An oil trough slides forward into a tunnel until something stops it. I want the part that closes its rear end to be that stop as well, and to carry the drain spout.

Datum: the trough's underside, z = 0, on its centreline. The trough is a U of 1 mm sheet, 59 wide outside and 31.5 high at this end, toward which its floor falls 3°. The tunnel's side walls are 1.5 thick and 76 apart over their outsides; their plain, upright rear edges are what it should meet. The spout is a tube 20 outside, with its axis at z = 10. Below the trough there is 7 mm of free height.

It holds a few millimetres of mineral oil and takes the push of a hand when the trough goes in. Everything is welded. 1,500 a year.

A flat plate, wider than the trough, closes it and stops it in one piece. At 76 mm it covers the full thickness of both tunnel walls, standing out 8.5 mm on each side of the trough. It is square to the sloping floor, so it leans 3° from the walls' edges: its two lower corners do the stopping, and at the top 35.5 × tan 3° = 1.9 mm stays open.

It reaches from the trough's rim to 4 mm below its underside. That margin gives the weld under the floor a ledge to run on, and 3 mm stays free beneath.

The spout sits in a 20.15 mm hole rather than butting against the plate, so it is centred at the right height before welding. I laser cut the plate from 1 mm stainless 316, the trough's thickness, so both edges of the seam heat alike. The corners are rounded to 1 mm.

The model, in FreeCAD:

```python
"""Trough end. As wide as the tunnel (FOOT_W), on whose rear edges it stops the trough.

Drawn lying flat: height above the trough's underside is y here, and the plate's thickness runs along z.
"""

import math
import FreeCAD as App
import Part
from FreeCAD import Vector

FOOT_W = 76
TENON_PLAY = 0.15
TROUGH_T, TROUGH_L, TROUGH_H, FALL = 1, 181, 22, 3
END_MARGIN = 4
SPOUT_D = 20
END_H = TROUGH_H + TROUGH_L * math.tan(math.radians(FALL))

end = Part.makeBox(FOOT_W, END_H + END_MARGIN, TROUGH_T, Vector(-FOOT_W / 2, -END_MARGIN, 0))
corners = [e for e in end.Edges if abs(e.CenterOfMass.z - TROUGH_T / 2) < 1e-6]
end = end.makeFillet(TROUGH_T, corners)
# the spout sits in this hole
end = end.cut(Part.makeCylinder((SPOUT_D + TENON_PLAY) / 2, TROUGH_T + 2, Vector(0, SPOUT_D / 2, -1)))

result = end
Part.show(result)
```
